A truck's battery bay needs a lid that also carries two emergency stops and a screen arm. Coordinates: x toward the forks, y from the centreline, z from the floor.
- Spacers with M6 threads end at z 968: four at x 45 and 188, y ±345, and two at x 116 and 168, y −258, for the screen arm's foot.
- The battery's lifting eyes reach z 964.
- Stops in 22.5 mm holes at x 150, y ±335. The screen's 5 mm lead passes a sleeve, 16 mm inside, for a 20 mm hole at x 150, y −296.
- Around it: dashboard edge at x 5, rear wall at x 292 to 300, top z 918, with the mast guard standing up behind it, side panels' lips at y ±379, top z 935.
- Hands strike the stops hard; dust and spills fall on top.
- It comes off for every battery change. Yearly need: 100.

Everything on the lid needs one flat face at the spacers' height, and the edges need to drop round it to shed spills. That is a shallow tray, vacuum-formed in 3.5 mm ABS over a raised tool. An injection tool for 796 × 287 mm would not pay at 100 a year.

The underside of the crown is at z 968, 4 mm over the lifting eyes. From there the sides slope down to a flat rim at z 936, 1 mm above the side panels' lips. All four sides lean outward, so the sheet releases from the tool, and the crown's edges are rounded to 9 mm.

The rim is there to keep spills out. A lid that ended inside the opening, 2 mm short of the lips, 4 of the dashboard and 6 of the rear wall, would let what runs off its sides drip into the truck. So the rim reaches y ±398, 19 mm out over the lips, and sheds over the side panels. It can't overlap the dashboard or the mast guard, since the lid lifts straight up between them, and it ends 4 mm short of each, at x 9 and 296. A flat strip of soft neoprene, 2 mm thick, 25 wide and 796 long, closes each of these gaps. 10 mm of its width is bonded to the top of the rim with acrylic tape; the other 15 stand out and turn up against the dashboard or the guard, and water runs off at the ends. Beside the guard the rear strip reaches over the rear wall and drips behind it.

The lead's sleeve, 16 mm inside round a 5 mm lead, would leave an open hole in the top. A slit rubber grommet with a 5 mm bore takes its place in the same 20 mm hole, and goes round the lead once the plug is through.

The stops sit 10 mm inboard of the line of edge screws, so a blow passes into the spacers over a short span. The screen arm's screws go through the lid into spacers of their own; the plastic is only clamped and doesn't carry the arm. Holes are drilled after trimming.

CAD program (CadQuery, mm):

```python
"""Battery lid."""

import math
import cadquery as cq

SIDES = (-1, 1)
CLEAR = {3: 3.4, 4: 4.5, 5: 5.5, 6: 6.6, 8: 9, 10: 11, 12: 13.5, 16: 17.5}
FRAME_TOP = 918
PANEL_TOP = 935
LID_SPACER = 50
LID_WALL = 3.5
LID_TOP = FRAME_TOP + LID_SPACER + LID_WALL
LID_FOOT, LID_CROWN = ((19, 286), 377, 20, PANEL_TOP + 1), ((28, 205), 366)
LID_RIM = ((9, 296), 398, 8)  # ends, half width and corners; it overlaps the panels' lips, and a rubber strip along each end closes the gap there
LID_SCREWS = [(x, side * 345) for x in (45, 188) for side in SIDES]
BUTTON_HOLE = 22.5  # IEC 60947-5-1
LID_STOPS = [(150, -335), (150, 335)]
SCREEN_FOOT = (142, -258)
SCREEN_WAY = (150, -296)
SCREEN_SCREWS = [(SCREEN_FOOT[0] + dx, SCREEN_FOOT[1]) for dx in (-26, 26)]  # they pass the lid into spacers of their own
SMALL_WAY = 20  # for a slit grommet that closes on the screen's lead


def tray_body(foot, crown, top, inset, below=0):
    """A formed top cover: sloping sides from its foot up to a flat crown; below carries the sides on past the foot."""
    (front, back), half, corner, bottom = foot
    rise = top - bottom
    low, high = bottom - below, top - inset

    def inward(run, z):
        """How far a side stands in from its foot at height z."""
        return ((z - bottom) * run + inset * math.hypot(rise, run)) / rise

    front_run, back_run, side_run = crown[0][0] - front, back - crown[0][1], half - crown[1]
    lengthwise = [
        (front + inward(front_run, low), low),
        (back - inward(back_run, low), low),
        (back - inward(back_run, high), high),
        (front + inward(front_run, high), high),
    ]
    y_low, y_high = half - inward(side_run, low), half - inward(side_run, high)
    across = [(-y_low, low), (y_low, low), (y_high, high), (-y_high, high)]

    return (
        cq.Workplane("XZ").polyline(lengthwise).close().extrude(half + 20, both=True)
        .intersect(cq.Workplane("YZ").polyline(across).close().extrude(back + 20, both=True))
        .edges("not #Z").fillet(corner - inset)
        .faces(">Z").edges().fillet(9 - inset)
    )


LID_HOLES = [(CLEAR[6], LID_SCREWS + SCREEN_SCREWS), (BUTTON_HOLE, LID_STOPS), (SMALL_WAY, [SCREEN_WAY])]
foot = LID_FOOT
crown = LID_CROWN
top = LID_TOP
wall = LID_WALL
holes = LID_HOLES

(rim_front, rim_back), rim_half, rim_corner = LID_RIM
rim = (
    cq.Workplane("XY", origin=((rim_front + rim_back) / 2, 0, foot[3]))
    .rect(rim_back - rim_front, 2 * rim_half)
    .extrude(wall)
    .edges("|Z").fillet(rim_corner)
)

cover = tray_body(foot, crown, top, 0).union(rim).cut(tray_body(foot, crown, top, wall, 2))
for d, places in holes:
    cover = cover.cut(
        cq.Workplane("XY", origin=(0, 0, top)).pushPoints(places).circle(d / 2).extrude(-(wall + 1))
    )

result = cover
```
